Two posts stand on a robot's shoulder deck and hold the arm drives. This piece ties them together at the back and gives research groups a place to clamp their own sensor head.

- Datum: deck top and the middle between the posts.
- Each post offers a flat rear face, 110 to 135 mm out and from the deck up to 46 mm, with M4 threads 122.5 mm out at heights 11 and 29.
- Shoulder torque of up to 87 N m tries to lean one post outward.
- Head: about 1 kg, shaken at up to 2 g. It needs an edge at least 80 mm wide and 55 mm above the deck that clamps or straps can grip.
- One per robot, 30 robots a year.

The four threads lie in one plane, so a flat plate does both jobs. It is laser cut from 6 mm 6061, with no bends.

A leaning post bends the rail in its own plane, where a plate is strong. The ends are 34 mm high: 87 N m over 6 × 34²/6 = 1,156 mm³ is 75 MPa, even if this rail took all of it alone. The two M4 screws at each end, 18 mm apart in height, pass on only about 15 N m before they slip; the posts' feet hold the rest.

The plate is 270 mm long, out to the posts' outer faces. In the middle it rises to 64 mm above the deck, with a top about 100 mm wide for the head. Three windows of 26 × 17 mm below that edge leave a 7 mm bar that clamps and straps can go round, so a group needn't drill the robot. A 1 kg head at 2 g is 20 N across the plate, which gives only about 5 MPa at mid-span.

The part in OpenSCAD (millimetres):

```openscad
/*
Rear rail. Its raised middle is the seat of the absent head.

Z counts from the waist roll axis, with the deck top at 336. The rail is drawn on the front of the posts, at -Y; half a turn about Z puts it at the back.
*/

$fn = 96;

SHOULDER_Z = 376;  // over the waist roll axis
CLEARANCE_4 = 4.5;
CHEST_Y = [-55, 122];
POST_X = [110, 135];
RAIL_T = 6;
eps = 0.01;

POST_MID = (POST_X[0] + POST_X[1]) / 2;
RAIL_Z = SHOULDER_Z - 11;

function xy(p) = [p[0], p[1]];
function unit(v) = v / norm(v);

// The points of an arc of radius r that rounds corner p between its neighbours.
function rounded(before, p, after, r) =
    let (
        a = unit(before - p),
        b = unit(after - p),
        half = acos(a * b) / 2,
        centre = p + unit(a + b) * r / sin(half),
        start = p + a * r / tan(half) - centre,
        from = atan2(start[1], start[0]),
        turn = sign(cross(-a, b)) * (180 - 2 * half),
        steps = ceil($fn * abs(turn) / 360)
    )
    [for (i = [0:steps]) centre + r * [cos(from + turn * i / steps), sin(from + turn * i / steps)]];

// A polygon of [u, v, corner radius].
module outline(points) {
    n = len(points);
    polygon([
        for (k = [0:n - 1])
            each rounded(xy(points[(k + n - 1) % n]), xy(points[k]), xy(points[(k + 1) % n]), points[k][2])
    ]);
}

function both_sides(points) = concat(
    points,
    [for (i = [len(points) - 1:-1:0]) [-points[i][0], points[i][1], points[i][2]]]
);

module oblong(u0, u1, v0, v1, r) {
    translate([u0 + r, v0 + r])
        offset(r = r)
            square([u1 - u0 - 2 * r, v1 - v0 - 2 * r]);
}

// Extrudes a sketch of x and z along y.
module pad_y(start, end) {
    translate([0, end, 0])
        rotate([90, 0, 0])
            linear_extrude(end - start)
                children();
}

module rail_holes() {
    for (x = [-POST_MID, POST_MID], z = [RAIL_Z - 18, RAIL_Z])
        translate([x, z])
            circle(d = CLEARANCE_4);
}

module rail() {
    difference() {
        pad_y(CHEST_Y[0] - RAIL_T, CHEST_Y[0])
            outline(both_sides([
                [POST_X[1], RAIL_Z - 25, 3],
                [POST_X[1], RAIL_Z + 9, 3],
                [62, RAIL_Z + 9, 4],
                [52, RAIL_Z + 35, 5]
            ]));
        pad_y(CHEST_Y[0] - RAIL_T - eps, CHEST_Y[0] + eps) {
            for (x = [-33, 0, 33])
                oblong(x - 13, x + 13, RAIL_Z + 11, RAIL_Z + 28, 3);
            rail_holes();
        }
    }
}

rail();
```
